Closing the front of a 20 mm air cylinder, this piece guides and seals the rod and is the piston's front stop. Depths are from the body's front face: the 22 mm seat ends on a step at 5.1 mm, the 20 mm bore continues, plain only from 6 to 7.9 mm, between a lead-in and an air relief that both widen to 20.8 mm, and a circlip's rear face lies at 3.15 mm, with lugs reaching in to 15 mm diameter. The piston stops against the collar at 10 mm. Air enters through the bore wall between 8.45 and 10.05 mm and must reach the piston. The rod is 9.94 mm across, with a 10 x 14 x 2.8 mm U-ring; an 18 x 1.2 mm O-ring seals the outside. Loads are 471 N outward at proof pressure, about 1.3 kN at each stop, and 18 N sideways from the rod. It is greased once, for life. Yearly need: 10,000.

All the diameters share one axis and the rod must run true to the seat, so the collar is turned from 6061-T6 bar, with bore, seat and both grooves cut in one chucking. Hard anodising gives the rod a wearing surface without a separate bush.

The flange is trapped between step and circlip. A 13.4 mm nose passes inside the circlip's lugs and lengthens the bearing. The rod seal's groove, 14 mm across and 3.15 mm wide, leaves a 3.8 mm land in front and a 1.95 mm land behind. The 18 N on the front one is 18/(10 x 3.8) = 0.5 MPa.

The O-ring groove is 18.1 mm at its root, which squeezes the 1.2 mm cord to 0.95 mm. Behind it the tail drops to 18.4 mm, so that air from the wall can pass round it to the piston. Its flat end is the stop.

The part in FreeCAD (millimetres):

```python
"""Collar. The body's front face is z = 0, and depths run toward -z."""

import FreeCAD as App
import Part
from FreeCAD import Vector

BORE = 20
SEAT_D = 22
SEAT_DEPTH = 5.1
CLIP_GROOVE_AT = 2
CLIP_GROOVE_W = 1.15
COLLAR_END = 10
ROD_D = 10
NOSE_D, NOSE_AT, NOSE_R = 13.4, 0.5, 0.5
COLLAR_FACE = CLIP_GROOVE_AT + CLIP_GROOVE_W
FLANGE_D, COLLAR_D = SEAT_D - 0.08, BORE - 0.08  # slip fits; the anodising of both pieces takes 0.05
COLLAR_RING_D, COLLAR_RING_AT, COLLAR_RING_W = 18.1, 6.3, 1.6  # for an O-ring 18 x 1.2
TAIL_D, TAIL_AT, TAIL_TAPER = 18.4, 8.4, 0.6  # lets the front port's air past
ROD_SEAL_D = 14
ROD_SEAL_AT = 4.6
ROD_SEAL_W = 3.15
EDGE, SMALL_EDGE = 0.3, 0.2


def half_section(points):
    """The face that is revolved about z, from (diameter, z) corners."""
    corners = [Vector(d / 2, 0, z) for d, z in points]
    return Part.Face(Part.makePolygon(corners + corners[:1]))


def groove(d, root, z, width):
    """Corners of a square groove from z to z + width, in a cylinder of diameter d; a negative width runs downward."""
    return [(d, z), (root, z), (root, z + width), (d, z + width)]


collar = half_section([
    (0, -NOSE_AT), (NOSE_D - 2 * EDGE, -NOSE_AT), (NOSE_D, -NOSE_AT - EDGE), (NOSE_D, -COLLAR_FACE), (FLANGE_D, -COLLAR_FACE),
    (FLANGE_D, SMALL_EDGE - SEAT_DEPTH), (FLANGE_D - 2 * SMALL_EDGE, -SEAT_DEPTH), (COLLAR_D, -SEAT_DEPTH),
    *groove(COLLAR_D, COLLAR_RING_D, -COLLAR_RING_AT, -COLLAR_RING_W),
    (COLLAR_D, -TAIL_AT), (TAIL_D, -TAIL_AT - TAIL_TAPER), (TAIL_D, -COLLAR_END), (0, -COLLAR_END),
]).revolve(Vector(0, 0, 0), Vector(0, 0, 1), 360)
nose_root = [e for e in collar.Edges if isinstance(e.Curve, Part.Circle)
             and abs(e.Curve.Center.z + COLLAR_FACE) < 0.01 and abs(e.Curve.Radius - NOSE_D / 2) < 0.01]
collar = collar.makeFillet(NOSE_R, nose_root)

rod_bore = half_section([  # rod bearing and seal groove
    (0, -NOSE_AT), (ROD_D + 2 * EDGE, -NOSE_AT), (ROD_D, -NOSE_AT - EDGE), *groove(ROD_D, ROD_SEAL_D, -ROD_SEAL_AT, -ROD_SEAL_W),
    (ROD_D, EDGE - COLLAR_END), (ROD_D + 2 * EDGE, -COLLAR_END), (0, -COLLAR_END),
]).revolve(Vector(0, 0, 0), Vector(0, 0, 1), 360)

result = collar.cut(rod_bore)
Part.show(result)
```
